- Closes the open side of a cast aluminium electronics housing at the rear of a jib.
- Housing rim: 246 × 148 mm, corner radius 12 mm.
- Datum: the rim's middle, x along its length. M4 threads in the rim at x = -114, 0 and 114, y = ±65.5.
- Two optional fittings need M5 threads at x = 107, y = -35 and -19. Unused ones are shut by screws.
- Mains voltage inside: the cover must be earthed through the housing.
- Indoors and dry, 5 to 40 °C; it may be knocked when the jib swings. Opened for service.
- 200 a year.

A flat plate is enough, because the housing has all the depth. I laser-cut it from 5052 sheet to the rim's outline, with six 4.5 mm holes for M4 screws.

The thickness comes from the optional fittings: 4 mm gives an M5 thread five turns without inserts or welded nuts. It also leaves the lid stiff between screws that are up to 131 mm apart, so a knock won't push it in.

Paint would insulate it from the housing. The surface under the screw heads is therefore left bare, and the screws carry the earth connection. They are threadlocked, so its resistance has to be measured on each unit. The edges are tumbled before painting, since this is the cover that service people handle. There is no gasket, which suits a dry workshop but not a wash-down area.

The part in FreeCAD (millimetres):

```python
"""Electronics lid."""

import FreeCAD as App
import Part
from FreeCAD import Vector

CLEAR = {3: 3.4, 4: 4.5, 5: 5.5, 6: 6.6, 8: 9, 10: 11, 20: 22}  # ISO 273 clearance holes
LID_SPARE_HOLES = [(107, -35), (107, -19)]
BOX_HEIGHT = 246
BOX_WIDTH = 148
BOX_CORNER = 12
LID_THICK = 4
LID_SCREWS = [(x, y) for x in (-114, 0, 114) for y in (-65.5, 65.5)]

lid = Part.makeBox(BOX_HEIGHT, BOX_WIDTH, LID_THICK, Vector(-BOX_HEIGHT / 2, -BOX_WIDTH / 2, 0))
corners = [e for e in lid.Edges if e.BoundBox.ZLength > LID_THICK / 2]
lid = lid.makeFillet(BOX_CORNER, corners)

holes = [Part.makeCylinder(CLEAR[4] / 2, LID_THICK + 2, Vector(x, y, -1)) for x, y in LID_SCREWS]
holes += [Part.makeCylinder(5 / 2, LID_THICK + 2, Vector(x, y, -1)) for x, y in LID_SPARE_HOLES]
lid = lid.cut(holes)

result = lid
Part.show(result)
```
